A spraying drone's tank sits between two frame beams. Under hard braking it wants to slide forward, and a stop on each beam must hold it.

Datum: the plane of the tank's front face, on the beam's inner face at mid-height.
- Two M4 threads in the beam, 7.7 mm behind the datum, 20 mm above and below mid-height.
- The beam is 60 mm deep. A cable hole begins 29 mm ahead of the datum, and the rim of its bush, which lies on the beam's inner face, 27.8 mm ahead.
- The tank's side runs 5 mm from the beam. Its front corner is rounded to a radius of 26 mm, so its flat front begins 31 mm from the beam.
- Load: 150 N forward on each stop.
- Leave about 1 mm of play, so that the tank drops in freely.
- Wet with pesticide; the tank's wall is soft plastic.
- The same part should fit left and right; 40,000 a year.

The stop has to reach past the rounded corner, so its upright stands 40 mm out from the beam and meets the last 8 mm or so against flat tank wall. It is 52 mm high, which spreads the load on the soft wall.

A bare upright would bend at its root. I back it with a sloping strut of about 2.9 mm, so upright, foot and strut form a triangle. The middle is open right through, which keeps the walls near 3 mm and lets the mould draw along the prism.

The foot runs 26 mm ahead of the upright's back, which ends it 0.5 mm short of the rim of the cable hole's bush. The stop tips about that front edge, 35 mm from the screws, so 150 N at 35 mm out puts only 150 N on the two screws together. They sit behind the upright, where the tank's rounding leaves room for their heads.

The shape is symmetrical about mid-height, so it fits either side. Glass-filled nylon gives the stiffness.

The model, in FreeCAD:

```python
"""Tank stop. Keeps the tank from sliding forward; y points away from the side beam, and x forward from the upright's back, 1.3 mm ahead of the tank's front face"""

import math
import FreeCAD as App
import Part
from FreeCAD import Vector


def tan(degrees):
    return math.tan(math.radians(degrees))


CORE_DRAFT = 0.6
LEFT = Vector(0, 1, 0)
WALL_RIB_Z = 20
TANK_STOP_H = 52
TANK_STOP_SCREWS = [(-9, -WALL_RIB_Z), (-9, WALL_RIB_Z)]


def outline(points, radius, inset=0, z=0):
    """A polygon with rounded corners."""
    # points run counterclockwise; the inset keeps the centres of the corner arcs
    corners = [Vector(x, y, z) for x, y in points]
    normals = []
    for a, b in zip(corners, corners[1:] + corners[:1]):
        normals.append(Vector(b.y - a.y, a.x - b.x, 0).normalize())

    arcs = []
    for i, corner in enumerate(corners):
        n1, n2 = normals[i - 1], normals[i]
        side = 1 if n1.cross(n2).z > 0 else -1  # -1 at an inside corner
        centre = corner - (n1 + n2) * (side * radius / (1 + n1.dot(n2)))
        reach = side * radius - inset
        middle = (n1 + n2).normalize()
        arcs.append([centre + n * reach for n in (n1, middle, n2)])

    edges = []
    for arc, following in zip(arcs, arcs[1:] + arcs[:1]):
        edges.append(Part.Arc(*arc).toShape())
        edges.append(Part.LineSegment(arc[2], following[0]).toShape())
    return Part.Wire(edges)


def drafted(points, radius, half, draft):
    """Extrudes to both sides of the parting, with draft."""
    upper = Part.makeLoft([outline(points, radius), outline(points, radius, half * tan(draft), half)], True, True)
    return upper.fuse(upper.mirror(Vector(0, 0, 0), Vector(0, 0, 1))).removeSplitter()


def hole(start, along, d, depth):
    return Part.makeCylinder(d / 2, depth, start, along)


TANK_STOP_HOLES = [hole(Vector(x, 0, z), LEFT, 4.5, 6) for x, z in TANK_STOP_SCREWS]
TANK_STOP_TOE = -16
machined = True

stop = drafted([(TANK_STOP_TOE, 0), (26, 0), (26, 3.6), (3.4, 40), (0, 40), (0, 3.6), (TANK_STOP_TOE, 3.6)], 0.8, TANK_STOP_H / 2, CORE_DRAFT)
stop = stop.cut(drafted([(3, 3.4), (22.7, 3.4), (3, 35.2)], 0.6, TANK_STOP_H, -CORE_DRAFT))
if machined:
    stop = stop.cut(TANK_STOP_HOLES)

result = stop
Part.show(result)
```
